Needed: 40 a year of the part that closes a small folding quadcopter's frame from above and holds its cell, which students push in and pull out by hand.

Heights z are from the craft's underside, x points to the nose, and the origin lies midway between the fold pins.

- It rests on the lower frame at z 16, over 2 mm pegs, 1.2 high, at (35, ±8.8) and (−4.2, ±19).
- M2 x 16 screws at (±10.2, ±21.4), heads seated at z 18; M2 x 6 at (−27.2, ±7.4), under the cell, seated at z 17.
- Cell: 18.4 to 18.6 mm across, axis z 27.4, from x −30.7 to 34.3.
- Front contact: a strip 5 mm wide, 0.3 thick, with a 6 x 3 mm magnet behind it at z 26.2.
- Rear contact: 14.4 mm wide, enters from below, its back at x −36.
- Rubber pushes up on the plate: a ring round each M2 x 16 screw with about 40 N, and the circuit board's buffer, 6 mm across at (10.3, 0) and sunk 0.6 mm, with 7 N.
- The board's four M2 screws end at z 17.2, at (−2.7, ±13) and (23.3, ±13).
- The camera's lens, 9.8 mm across, reaches 8.6 mm from its tilt axis at x 37.3, z 8.4. It tilts up to 52°, where the trough's lower front edge stops it. The cell's plus lead, 1.8 mm thick, goes down through the plate at (29.6, 7.4).
- Hard landing: the cell pushes with 50 N forwards or sideways.
- Dry, 0 to 35 °C.

The cell must lift out by hand, so its trough has sides only 7.2 mm above the plate, with tall end walls and a gusset at each corner. Plate and trough are one PETG filament print, made trough up.

That puts the layers across the side load. The 0.9 mm side wall alone would see about 31 MPa from 50 N, where I allow 17. Four saddles, 3.2 mm thick and rising 5.4 mm from the floor, take it at about 7 MPa.

Forwards, the magnet bears on 0.9 mm of end wall: 50 / (π x 6.3 x 0.9) = 2.8 MPa in shear. A beam across the wall leads the load to the gussets. The boss round the magnet slopes at its top to guide the cell in.

The six screw holes are drilled to 2.4 mm in one jig, and the peg pockets are 2.4 mm too, since two prints never match exactly. The tail screws' heads are sunk clear of the cell.

Four spare holes were meant for the M2 screws of a 20 x 20 mm circuit stack, but the trough blocks them. No need calls for them, so they should be left out.

CAD program (CadQuery, mm):

```python
"""Top plate. Drawn at its height in the craft."""

import math
import cadquery as cq

PLATE, GAP, BEVEL = 2, 14, 0.5
DECK = PLATE + GAP  # underside of the top plate
TOP = DECK + PLATE
TAIL_X, FRONT_X, BODY_W = -37.2, 30, 32
LOBE_L, LOBE_W, CORNER_R = 34, 54, 4
NOSE_X = 40.5
NOSE_W = 22
FINGER_R = 1.9
BAY_W = 14
BAY_X = 36.5
SPARE_X, SPARE_PITCH, SIGHT_D = -23, (20, 21), 3  # spare holes, 2 deep: the trough leaves only 1.7 of each open above, so no M2 screw passes through
POST_X = -27.2
POST_Y = 7.4
TAIL_SEAT = DECK + 1  # the tail screws' heads are sunk in the trough's floor, away from the cell
PEG_D, PEG_H, PEG_PLAY, PEG_AT = 2, 1.2, 0.2, ((35, 8.8), (-4.2, 19))  # pegs on the lower frame locate the top plate
TOP_CLEAR = 2.4  # ISO 273 medium: the top plate's six screws all find their inserts
PIVOT_X = 10.2
PIVOT_Y = 21.4
ARMS = [("front right", 1, -1, 1, 25, 32), ("rear right", -1, -1, -1, 35, 45), ("front left", 1, 1, -1, -28, 60), ("rear left", -1, 1, 1, 58, 10)]
BOARD_X = 10.3
BOARD_PITCH = 26
USB_SOCKET = (0, 0)
BUFFER_D = 6
BUFFER_SINK = 0.6
HEAD_BORE_D = 3.9
CELL_D, CELL_L, CELL_Z = 18.4, 65, 27.4
TROUGH_X, TROUGH_W, TROUGH_H, SIDE_H = 38.5, 20.6, 15.4, 7.2
SIDE_T, END_T, FLOOR_T, BED_PLAY, GUSSET_REAR = 0.9, 1.2, 1, 0.1, 10.6
GUSSET_STEP, HORN = 0.1, ((28.7, 0), (28.2, 1.1), (30.1, 0.8))  # the gussets stand in from the sides, and the front ones end in a small horn
FLOOR_Z = TOP + FLOOR_T
SADDLES, SADDLE_PITCH, SADDLE_T, SADDLE_H = 4, 16, 3.2, 5.4  # ribs that take the cell's side load off the walls
BEAM_T, BEAM_FROM, BEAM_TO = 1.4, 21.8, 33  # across the front wall, around the magnet
MARK_X, MARK_L, MARK_W, MARK_Z = 16, 7, 1.4, 17.6  # plus and minus, sunk in the bed
MAGNET_T = 3
PLUS_MAGNET_D = 6
MAGNET_SINK = 0.3
MAGNET_PLAY = 0.15
FRONT_WALL, REAR_WALL = TROUGH_X - END_T, TAIL_X + END_T  # their inner faces
LEAD_Y = 7.4
LEAD_SLOT = (6, 2.4)
LEAD_SLOT_X = 29.6
SLOT_PLAY = 0.2
STRIP_T = 0.3
STRIP_W = 5
PLUS_MAGNET_Z = 26.2
KNEE_Z = 29.3
KNEE_R = 2
RAMP = 30
RAMP_L = 1.4
GUARD_W, GUARD_BACK = 10.4, 0.45  # the boss, and how far it stays behind the strip's face
PLUS_X = FRONT_WALL + MAGNET_SINK - MAGNET_T - STRIP_T  # the cell's two ends
MINUS_X = PLUS_X - CELL_L
RAMP_X = PLUS_X + (KNEE_R + STRIP_T) * (1 - math.cos(math.radians(RAMP))) + RAMP_L * math.sin(math.radians(RAMP))  # where the strip's face ends
RAMP_Z = KNEE_Z + (KNEE_R + STRIP_T) * math.sin(math.radians(RAMP)) + RAMP_L * math.cos(math.radians(RAMP))
LEAF_T = 0.5
LEAF_W = 14.4
LEAN = 7
DRAWN_IN = 0.4
CURL_R = 6.5
LEG_X = MINUS_X + DRAWN_IN - (CURL_R + LEAF_T) * (1 - math.cos(math.radians(LEAN)))  # top of the leg's face
UP = (True, True, False)
PIVOTS = [(fore * PIVOT_X, side * PIVOT_Y) for _, fore, side, *_ in ARMS]
POSTS = [(POST_X, -POST_Y), (POST_X, POST_Y)]
PEGS = [(x, side * y) for x, y in PEG_AT for side in (1, -1)]
STUDS = [(BOARD_X + fore * BOARD_PITCH / 2, side * BOARD_PITCH / 2) for _, fore, side, *_ in ARMS]

rim, side, rear, front = TOP + TROUGH_H, TOP + SIDE_H, REAR_WALL, FRONT_WALL
deck = cq.Workplane("XY", origin=(0, 0, DECK))

body = (
    cq.Workplane("XY", origin=((TAIL_X + FRONT_X) / 2, 0, DECK))
    .box(FRONT_X - TAIL_X, BODY_W, PLATE, centered=UP)
    .edges("|Z").fillet(CORNER_R)
)
lobe = deck.box(LOBE_L, LOBE_W, PLATE, centered=UP).edges("|Z").fillet(CORNER_R)
nose = deck.box(NOSE_X, NOSE_W, PLATE, centered=(False, True, False))
plate = (
    body.union(lobe).union(nose)
    .faces(">Z").edges().filter(lambda e: e.Center().x < FRONT_X + 1).chamfer(BEVEL)
    .faces(">X").edges(">Z").fillet(FINGER_R)
)
plate = plate.cut(
    cq.Workplane("XY", origin=(BAY_X, 0, DECK)).box(NOSE_X - BAY_X, BAY_W, PLATE, centered=(False, True, False))
)

# Trough: low sides with a gusset at each corner
plate = plate.union(
    cq.Workplane("XZ")
    .polyline([(TAIL_X, DECK), (BAY_X, DECK), (TROUGH_X, TOP), (TROUGH_X, rim), (front, rim), (front, side), (rear, side), (rear, rim), (TAIL_X, rim)])
    .close()
    .extrude(TROUGH_W / 2, both=True)
)
plate = plate.cut(
    cq.Workplane("XY", origin=((rear + front) / 2, 0, FLOOR_Z))
    .box(front - rear, TROUGH_W - 2 * SIDE_T, TROUGH_H, centered=UP)
)
for hand in (1, -1):
    plate = plate.union(
        cq.Workplane("XZ")
        .workplane(offset=hand * ((TROUGH_W - SIDE_T) / 2 - GUSSET_STEP))
        .polyline([(rear, side), (rear + GUSSET_REAR, side), (rear, rim)]).close()
        .polyline([(front, side), (front, rim), *[(x, side + up) for x, up in reversed(HORN)]]).close()
        .extrude(SIDE_T / 2, both=True)
    )
plate = plate.union(
    cq.Workplane("XY", origin=(MINUS_X + CELL_L / 2, 0, FLOOR_Z))
    .rarray(SADDLE_PITCH, 1, SADDLES, 1)
    .rect(SADDLE_T, TROUGH_W)
    .extrude(SADDLE_H)
)
plate = plate.union(
    cq.Workplane("XZ")
    .polyline([(front, BEAM_FROM), (front, BEAM_TO), (front - BEAM_T, BEAM_TO - BEAM_T), (front - BEAM_T, BEAM_FROM + BEAM_T)])
    .close()
    .extrude(TROUGH_W / 2 - SIDE_T, both=True)
)

# Boss round the front magnet: its top leads the cell in, and covers the edges of the contact
face = PLUS_X + GUARD_BACK
plate = plate.union(
    cq.Workplane("XZ")
    .polyline([
        (front, BEAM_FROM), (front, rim), (RAMP_X, RAMP_Z),
        (face, RAMP_Z - (RAMP_X - face) / math.tan(math.radians(RAMP))),
        (face, BEAM_FROM + front - face),
    ])
    .close()
    .extrude(GUARD_W / 2, both=True)
)
deep = STRIP_T / math.cos(math.radians(RAMP)) + 0.1
plate = plate.cut(
    cq.Workplane("XZ")
    .polyline([(PLUS_X, RAMP_Z), (PLUS_X, KNEE_Z), (RAMP_X + deep - (RAMP_Z - KNEE_Z) * math.tan(math.radians(RAMP)), KNEE_Z), (RAMP_X + deep, RAMP_Z)])
    .close()
    .moveTo(PLUS_X, FLOOR_Z)
    .rect(front - PLUS_X, PLUS_MAGNET_Z - PLUS_MAGNET_D / 2 - FLOOR_Z + 1, centered=False)
    .extrude(STRIP_W / 2 + SLOT_PLAY, both=True)
)

# seat for the 6 x 3 magnet
plate = plate.cut(
    cq.Workplane("YZ", origin=(PLUS_X, 0, PLUS_MAGNET_Z))
    .circle(PLUS_MAGNET_D / 2 + MAGNET_PLAY)
    .extrude(STRIP_T + MAGNET_T)
)

# bed for an 18650 cell of up to 18.6
plate = plate.cut(
    cq.Workplane("YZ", origin=(MINUS_X - 1, 0, CELL_Z + BED_PLAY))
    .circle(CELL_D / 2 + BED_PLAY)
    .extrude(CELL_L + 1.3)
)

# polarity
marks = cq.Workplane("XY", origin=(MINUS_X + CELL_L / 2, 0, MARK_Z))
plate = plate.cut(
    marks.pushPoints([(MARK_X, 0), (-MARK_X, 0)]).rect(MARK_W, MARK_L).extrude(FLOOR_Z - MARK_Z)
).cut(
    marks.pushPoints([(MARK_X, 0)]).rect(MARK_L, MARK_W).extrude(FLOOR_Z - MARK_Z)
)

# screws, the rear contact and the plus lead
plate = plate.cut(
    deck.pushPoints(PIVOTS + POSTS).circle(TOP_CLEAR / 2).extrude(PLATE + FLOOR_T)
).cut(
    deck.pushPoints([(rear, 0)])
    .rect(LEG_X + SLOT_PLAY - rear, LEAF_W + 2 * SLOT_PLAY, centered=(False, True))
    .extrude(PLATE + FLOOR_T)
).cut(
    deck.pushPoints([(LEAD_SLOT_X, LEAD_Y)]).slot2D(*LEAD_SLOT).extrude(PLATE + FLOOR_T)
)
plate = plate.cut(deck.pushPoints(PEGS).circle(PEG_D / 2 + PEG_PLAY).extrude(PEG_H + SLOT_PLAY))
plate = plate.cut(
    deck.pushPoints([(BOARD_X + USB_SOCKET[0], USB_SOCKET[1])])
    .circle(BUFFER_D / 2 + PEG_PLAY)
    .extrude(BUFFER_SINK)
)
plate = plate.cut(
    cq.Workplane("XY", origin=(0, 0, TAIL_SEAT))
    .pushPoints(POSTS)
    .circle(HEAD_BORE_D / 2)
    .extrude(FLOOR_Z - TAIL_SEAT)
)

# over the board screws, and the spare pattern
plate = plate.cut(
    deck.pushPoints(STUDS).circle(SIGHT_D / 2).extrude(PLATE)
).cut(
    cq.Workplane("XY", origin=(SPARE_X, 0, DECK))
    .rarray(*SPARE_PITCH, 2, 2)
    .circle(SIGHT_D / 2)
    .extrude(PLATE)
)

result = plate
```
